Crews lift the 6 mm glass-fibre marker pole out of their sampling boat for transport, and this part is what the pole stands in. It will be welded into the inner corner of an upright stainless angle, with legs 15 mm wide and 3 mm thick. Measured from the angle's lower end, a screw head fills the corner up to 15 mm, a thumb screw crosses at 110 mm, and a guide ring near 134 mm steadies the pole. The pole's lower end has a 1 mm chamfer. A snag at its top presses about 80 N sideways at its foot. Spray and rain run down the pole all season; plan for 25 a year.

The pole needs a floor to stand on and a close bore, and water must not stay in it. The socket is a length of 316 round bar, 9.53 mm across, sawn and drilled. Being round, it touches both legs of the angle, so it lines itself up for welding.

The bore is 6.3 mm, which leaves 0.3 mm for a wet, gritty pole. It is 30 mm deep, enough to hold the foot against 80 N with the guide ring above. The wall is 1.6 mm.

The drill's own point forms the floor, and the pole's chamfered end settles in it. A 3 mm hole runs on through the lower 19 mm, but alone it would drain the bore only when the pole is out: the pole's end, 4 mm across inside its chamfer, sits on the floor all round the hole and shuts it. So a 3 mm cross hole, centred 20 mm above the socket's lower end, is drilled to its axis from one side. This cuts through the pole's seat and lets the water out. The welder turns the socket so that the cross hole faces out of the corner, clear of both legs. At 50 mm long, the socket fits between screw head and thumb screw and leaves a good length to weld.

CAD program (build123d, mm):

```python
"""Mast socket. The pole stands on its floor, and lifts out for transport.
z = 0 is the socket's lower end, 26 mm above the angle's. The angle's legs lie on its -x and -y sides."""

import math
from build123d import *

SLEEVE_D = 9.53
SOCKET_LEN = 50
SOCKET_BORE = 6.3
SOCKET_DEPTH = 30
DRAIN_D = 3
DRILL_POINT = 118


def turned(*outline):
    """A solid of revolution about z through (radius, z) points."""
    with BuildPart() as part:
        with BuildSketch(Plane.XZ):
            with BuildLine():
                Polyline(*outline, close=True)
            make_face()
        revolve(axis=Axis.Z)
    return part.part


def socket_floor(d):
    """The height of the socket's drilled floor at a diameter."""
    return SOCKET_LEN - SOCKET_DEPTH - (SOCKET_BORE - d) / 2 / math.tan(math.radians(DRILL_POINT / 2))


blank = turned((DRAIN_D / 2, 0), (SLEEVE_D / 2, 0), (SLEEVE_D / 2, SOCKET_LEN), (SOCKET_BORE / 2, SOCKET_LEN),
              (SOCKET_BORE / 2, socket_floor(SOCKET_BORE)), (DRAIN_D / 2, socket_floor(DRAIN_D)))

with BuildPart() as socket:
    add(blank)
    # A cross hole through the pole's seat drains the bore while the pole stands in it; it faces out of the angle's corner
    seat = Plane(origin=(0, 0, SOCKET_LEN - SOCKET_DEPTH), x_dir=(0, 0, 1), z_dir=(1, 1, 0))
    add(Solid.make_cylinder(DRAIN_D / 2, SLEEVE_D, seat), mode=Mode.SUBTRACT)

result = socket.part
```
